A small servo motor lies across a robot's wrist with its encoder end sticking out, where sheets and swinging cables can hit it. It needs a guard over that end and over the side toward the hand.

Datum: midway between two M5 threads at y ±14 on a flat pad; x toward the motor, z outward; mm.

- Pad: about 19 wide in x.
- Motor: axis at x 89.4, along z; body 80 square up to z 56, then the encoder's cap, 74 square, up to z 79.
- The cables plug in on the far side, beyond x 126; that side stays free.
- A push of 100 N on the guard over the motor's axis must not reach the cap.
- Removable with the motor in place.
- Oil mist and scale; 400 a year.

Two bends in one strip reach from the pad up and over the motor, so the guard is laser-cut from 3 mm S355, bent and powder-coated.

The foot bends up at x 40, which leaves 6 mm to the motor's side. The second bend turns the sheet over the cap at z 82, 3 mm clear of it. The cover ends at x 116, short of the plugs.

Over the motor the sheet is 84 mm wide, 5 mm more than the cap on each side. The foot needs only 44 mm for its two screws, so the sheet widens just after the first bend.

The foot is the weakest place. With 100 N over the motor's axis, the lever to the pad's edge is 80 mm: 100 × 80 / (44 × 3² / 6) = 121 MPa, a third of the yield stress. I estimate a little over 1 mm of give, less than the 3 mm gap; a trial push on the first piece should confirm it.

The part in CadQuery (millimetres):

```python
"""Motor guard."""

import math
import cadquery as cq

CLEARANCE = {3: 3.4, 4: 4.5, 5: 5.5, 6: 6.6, 8: 9, 10: 11, 12: 13.5, 14: 15.5, 16: 17.5}

GUARD_SCREWS = [(1102, -14), (1102, 14)]

K_FACTOR, BRACKET_THICK = 0.38, 3


def allowance(angle):
    return math.radians(abs(angle)) * BRACKET_THICK * (1 + K_FACTOR)


t = BRACKET_THICK
half_bend = allowance(90) / 2
x_bend = 37  # end of the foot's straight length
x_top = x_bend + 3 * t  # start of the top leg's straight length
x_end = x_top + 73 - half_bend
z_low = 2 * t  # the upright's straight length
z_high = z_low + 73
height = z_high + 2 * t

# The bent strip from the side, with an inner radius of one thickness
strip = (
    cq.Workplane("XZ")
    .moveTo(-9, 0)
    .lineTo(x_bend, 0)
    .tangentArcPoint((x_bend + 2 * t, z_low), relative=False)
    .lineTo(x_bend + 2 * t, z_high)
    .tangentArcPoint((x_top, z_high + t), relative=False)
    .lineTo(x_end, z_high + t)
    .lineTo(x_end, height)
    .lineTo(x_top, height)
    .tangentArcPoint((x_bend + t, z_high), relative=False)
    .lineTo(x_bend + t, z_low)
    .tangentArcPoint((x_bend, t), relative=False)
    .lineTo(-9, t)
    .close()
    .extrude(42, both=True)
)

# The outline from the front: narrow at the foot, flaring on the upright
z_flare = z_low + 8 - half_bend
front = (
    cq.Workplane("YZ")
    .polyline([
        (-22, -1), (22, -1), (22, z_flare), (42, z_flare + 12), (42, height + 1),
        (-42, height + 1), (-42, z_flare + 12), (-22, z_flare),
    ])
    .close()
    .extrude(200, both=True)
)

screw_holes = (
    cq.Workplane("XY")
    .pushPoints([(0, y) for _, y in GUARD_SCREWS])
    .circle(CLEARANCE[5] / 2)
    .extrude(BRACKET_THICK)
)

result = strip.intersect(front).cut(screw_holes)
```
